Please design the neck and head of a walking toy brachiosaurus. It is fixed, a child pushes it on from the front by hand, and it must not come off when the 90 g toy is lifted by the head.

It fits two horizontal decks of 2.5 mm sheet, whose outer faces are 13.9 mm above and below the motor shaft and inner faces 11.4. Taking x from the shaft toward the tail, both decks start at x = -16. Each has a slit 2.75 wide on the centre line, the upper to x = -1, the lower to x = 4.5. Crush nibs near both ends of each slit narrow it to 2.42. The lower deck also has a hole 3.75 long, centred at x = 15.75.

The gearbox front is at x = -11.2, with a tab 5 high that reaches x = -16.2. A post 12 mm across runs from side to side above the shaft, its middle at x = 0 and 36 mm up. Keep the head within 110 mm ahead of the shaft and 150 above it. 20,000 a year; no glue, no tools.

A silhouette standing on edge in the decks' slits needs no other support sideways, so the neck is one piece of 2.5 mm plywood, laser-cut and painted.

Two jaws grip the decks from outside, with 0.08 mm of interference when the sheet is exactly 2.5 mm. The upper jaw reaches x = 7.5 and the lower one 20.5. The lower jaw carries a barb 0.8 mm high with its ramp toward the tail. The jaw springs open as the neck slides on, and the barb's square face then drops into the deck's hole and holds against a pull. The push is to be tried with children.

Between the jaws the edge stops at x = -12.5, 1.3 mm clear of the gearbox. A notch 6 mm high clears the motor's tab. Its corners have a 2 mm radius, because the jaws flex there.

The head reaches 89 mm forward and 127 mm up. The mouth is a 0.6 mm cut, and the eye is a 1.2 mm hole.

The part in build123d (millimetres):

```python
"""Neck, drawn flat as it is cut: x toward the tail and y up, both from the motor shaft, z through the sheet."""

from build123d import *

T = 2.5  # plywood, 2.3 to 2.7 as bought
GRIP = 0.08  # interference of the jaws over the decks, when the sheet is exactly 2.5
MOTOR_PLAY = 0.3  # of the motor between the decks
LEAD_IN = 0.4  # chamfer at the tips of the jaws
MOTOR_H = 22.5
BAY_Z = (MOTOR_H + MOTOR_PLAY) / 2
DECK_Z = BAY_Z + T / 2  # middle of each deck above and below the shaft
UPPER_NECK_SLIT = -1
LOWER_NECK_SLIT = 4.5
UPPER_JAW_END, LOWER_JAW_END = 7.5, 20.5
JAW_Z = DECK_Z + (T - GRIP) / 2  # the jaws are a push fit over both decks
NOSE_NOTCH, TAB_NOTCH, TAB_NOTCH_H, TAB_NOTCH_R = -12.5, -18.5, 6, 2
BARB_X, BARB_L, BARB_H = 14, 3.5, 0.8  # on the lower jaw, which springs open until the barb drops into a hole in the lower deck
NECK_JAWS = [(LOWER_JAW_END, -JAW_Z - LEAD_IN), (LOWER_JAW_END - LEAD_IN, -JAW_Z),
             (BARB_X + BARB_L, -JAW_Z), (BARB_X, BARB_H - JAW_Z), (BARB_X, -JAW_Z), (LOWER_NECK_SLIT, -JAW_Z), (LOWER_NECK_SLIT, -BAY_Z),
             (NOSE_NOTCH, -BAY_Z), (NOSE_NOTCH, BAY_Z), (UPPER_NECK_SLIT, BAY_Z), (UPPER_NECK_SLIT, JAW_Z),
             (UPPER_JAW_END - LEAD_IN, JAW_Z), (UPPER_JAW_END, JAW_Z + LEAD_IN), (UPPER_JAW_END, 22)]
NECK_OUTLINE = [
    [(-9, 32), (-18, 32.5), (-26, 35), (-34, 42), (-41, 53), (-45.5, 66), (-51, 94), (-55, 107), (-61, 117), (-68.5, 122.5), (-76.5, 125)],  # nape
    [(-76.5, 125), (-78, 126.2), (-79.8, 126.6), (-82, 125.4), (-83.1, 123.3), (-83.7, 121), (-85, 119.6), (-87.3, 118.7), (-88.9, 117.5),
     (-89.1, 116.2), (-88.2, 115.2), (-86.8, 115.2), (-84.8, 115.9), (-82.6, 117.7)],  # brow, snout and upper lip
    [(-82.2, 117.3), (-84.5, 115.4), (-86.6, 114.6)],  # lower lip: the mouth is cut on both sides, 0.6 wide
    [(-86.6, 114.6), (-87.3, 113.6), (-86.7, 112.3), (-85, 111.8), (-83.2, 112.6), (-81.5, 113.9)],  # chin
    [(-81.5, 113.9), (-72, 111.5), (-65, 105), (-61.5, 97), (-61, 85), (-60.5, 72), (-58, 57), (-53, 42), (-45, 26), (-35.5, 12), (-26, 1.5)],  # throat
    [(-26, 1.5), (-24.5, -6), (-20, -14), (-10, -19.5), (0, -21), (LOWER_JAW_END, -21)],  # chest
]
EYE, EYE_D = (-80.5, 123.7), 1.2


def draw(runs):
    """A closed outline: a spline through each run of three points or more, straight lines elsewhere."""
    for run, following in zip(runs, runs[1:] + runs[:1]):
        if len(run) > 2:
            Spline(*run)
        elif len(run) == 2:
            Line(*run)
        if run[-1] != following[0]:
            Line(run[-1], following[0])


with BuildPart() as neck:
    with BuildSketch():
        with BuildLine():
            draw(NECK_OUTLINE + [[corner] for corner in NECK_JAWS])
        make_face()
        with Locations((NOSE_NOTCH, 0)):  # clears the motor's nose tab; rounded, as the jaws spring here
            RectangleRounded(2 * (NOSE_NOTCH - TAB_NOTCH), TAB_NOTCH_H, TAB_NOTCH_R, mode=Mode.SUBTRACT)
        with Locations(EYE):
            Circle(EYE_D / 2, mode=Mode.SUBTRACT)
    extrude(amount=T)

result = neck.part
```
